- One half of a split clamp that holds a hexacopter's arm tube between two hub plates.
- Datum: the point where the tube's axis crosses the clamp's mid-plane.
- Tube: 40 mm outside diameter, rising 10° to the plates.
- Hub plate: its face lies 39.7 mm from the datum. The other clamp half meets this one at the datum's level and must not touch it before the tube is gripped.
- Two M4 screws, square to the plates, pass 24.5 mm to each side and draw the clamp shut.
- In half of the places an M5 screw comes through the other half and both tube walls, square to the plates, and must find its thread here.
- Loads: 1.2 kN across the tube for the pair; a hard landing twists the tube with 102 N m, which puts 2.7 kN sideways on the M5 screw.
- Sixty a year.

The bore lies at 10° to the faces, so the part is milled from 6061-T6: first the profile, then the bore and holes. At sixty a year a die would not pay.

Two 9 mm legs stand on the hub plate, with the M4 screws down their middles in 4.3 mm holes. The clamping force thus runs straight through the legs. Between them the metal is cut away to a ring about 4 mm thick at its flanks.

The ring's crown is flat and about 7 mm thick, which gives the M5 cross screw a thread longer than its diameter. All clamps of this height carry the hole, so one part serves everywhere.

Half a millimetre is taken off the split face. With the same on the other half, 1 mm stays open and the screws grip the tube before the halves meet. The part is 10 mm thick and 58 mm wide.

CAD program (CadQuery, mm):

```python
"""Tall clamp."""

from math import cos, radians, tan
import cadquery as cq

HUB_GAP = 68
ROOT_SPAN = 65
CLAMP_W, CLAMP_GAP = 58, 1
ROOT_T, ROOT_RING, ROOT_ARCH, ROOT_FILLET, ROOT_SCREW_Y, ROOT_HOLE = 10, 24.5, 40, 3.5, 24.5, 4.3
CROSS_D = 5
CROSS_CROWN = 27.5
RISE = 10
ROOT_SHORT = HUB_GAP / 2 - ROOT_SPAN / 2 * tan(radians(RISE))
ROOT_TALL = HUB_GAP - ROOT_SHORT
ARM_D = 40


def root_clamp_blank(height, crown):
    """A clamp half before it is bored: two legs, and between them the ring with a flat crown."""
    apex = ROOT_RING / cos(radians(45))
    half = [(ROOT_ARCH / 2, -height - 10), (ROOT_ARCH / 2, ROOT_ARCH / 2 - apex), (apex - crown, -crown)]
    relief = (
        cq.Workplane("YZ")
        .polyline(half + [(-x, y) for x, y in half[::-1]])
        .close()
        .extrude(ROOT_T / 2, both=True)
        .edges("|X and >Z")
        .fillet(ROOT_FILLET)
    )
    return (
        cq.Workplane("YZ")
        .center(0, -(height + CLAMP_GAP / 2) / 2)
        .rect(CLAMP_W, height - CLAMP_GAP / 2)
        .extrude(ROOT_T / 2, both=True)
        .cut(relief)
    )


height = ROOT_TALL
crown = CROSS_CROWN
cross_hole = CROSS_D

arm = (
    cq.Workplane("YZ")
    .circle(ARM_D / 2)
    .extrude(3 * ROOT_T / 2, both=True)
    .rotate((0, 0, 0), (0, 1, 0), -RISE)
)
screws = (
    cq.Workplane("XY")
    .pushPoints([(0, s * ROOT_SCREW_Y) for s in (-1, 1)])
    .circle(ROOT_HOLE / 2)
    .extrude(-height)
)
cross = cq.Workplane("XY").circle(cross_hole / 2).extrude(-height)

result = root_clamp_blank(height, crown).cut(arm).cut(screws).cut(cross)
```
